A robot joint reads its output angle from a magnetic ring. The ring has to sit on the end of a thin tube that turns with the output, and a fitter sets its air gap by hand. Heights are from the ring's magnetised face, which looks down.

- Ring: Ø65, bore 50, 1.5 mm thick, 10 g, bonded on
- Tube: aluminium, Ø18.98 outside and Ø16 inside, from −4.7 to +2.6 mm
- The ring must be adjustable by 0.4 mm up and down, then stay put for years
- A key reaches the tube only from one side, within about 25° of one direction, near −2 mm
- Below: a motor hub that turns at another speed, top at −4.2 mm
- Between hub and ring, on the side away from the key: the fixed reader chip, top at −0.4 mm, on a board from −2.9 to −1.3 mm that reaches in to 24.5 mm from the axis
- Above: a circuit board at +5.1 mm
- The part must come off again for service

Speeds are low and there is no load beyond the ring's weight. 1,500 a year.

The part is a small flanged sleeve, turned from 6061 bar. Aluminium is light and doesn't disturb the ring's field.

The Ø19 bore slides on the tube by hand. Bore and ring pilot are cut in one chucking, because any runout between them would show as an angle error. The pilot is Ø49.96. The ring hangs under a Ø65 flange, only 1.1 mm thick, so 2.5 mm remain to the board above. The sleeve's foot stops 0.5 mm over the motor hub, so it can slide down 0.4 mm without touching the hub. It goes that low only where the reader sits low too, as the feeler keeps 0.4 mm between ring and chip.

Two M2 set screws lock it. Glue would hold too, but would prevent service. Both sit on the side that the key can reach, 18° either way from its direction and 2 mm above the foot. The neck there is Ø25, which gives 3 mm of wall for the threads. The fitter rests the ring on a feeler, tightens both screws and draws the feeler out.

The part in CadQuery (millimetres):

```python
"""Large output encoder carrier. Up is +z; the ring's magnetised face lies at z = 35.9, and the key comes from +x."""

import cadquery as cq

SLIP = 0.04  # a pilot or a bonded seat is this much under its hole
BOARD_T = 1.6
ENCODER_Z, READ, RING_T, CARRIER_T = 12, 1.3, 1.5, 1.1  # encoders, above the bearing plate; READ is a chip's 0.9 and 0.4 of air
MOTOR_RING_Z, OUTPUT_RING_Z = ENCODER_Z - READ - RING_T, ENCODER_Z + BOARD_T + READ
HUB_TOP = MOTOR_RING_Z + RING_T
CARRIER_Z = HUB_TOP + 0.5

tube_bearing = (20, 27, 4)
ledge, plate_t = 11, 10
ring = (50, 65)
deck = ledge + plate_t  # top of the bearing plate

CARRIER_WALL, CARRIER_SPREAD = 3, 18
SET_SCREW = 2

bore, (pilot, od) = tube_bearing[0] - 1, ring
foot, ring_z = deck + CARRIER_Z, deck + OUTPUT_RING_Z
foot_od = bore + 2 * CARRIER_WALL

piece = (
    cq.Workplane("XY", origin=(0, 0, ring_z))
    .circle((pilot - SLIP) / 2)
    .extrude(RING_T)
    .edges("<Z")
    .chamfer(0.3)
    .faces(">Z")
    .workplane()
    .circle(od / 2)
    .extrude(CARRIER_T)
    .edges(">Z")
    .chamfer(0.2)
    .faces("<Z")
    .workplane()
    .circle(foot_od / 2)
    .extrude(ring_z - foot)
    .faces("<Z")
    .workplane()
    .hole(bore)
    .faces("<Z")
    .edges()
    .chamfer(0.3)
)

# Its two set screws lie either side of +x, where a key reaches them.
screw_hole = cq.Workplane("YZ", origin=(0, 0, foot + 2)).circle(SET_SCREW / 2).extrude(foot_od / 2 + 1)
for side in (-1, 1):
    piece = piece.cut(screw_hole.rotate((0, 0, 0), (0, 0, 1), side * CARRIER_SPREAD))

result = piece
```
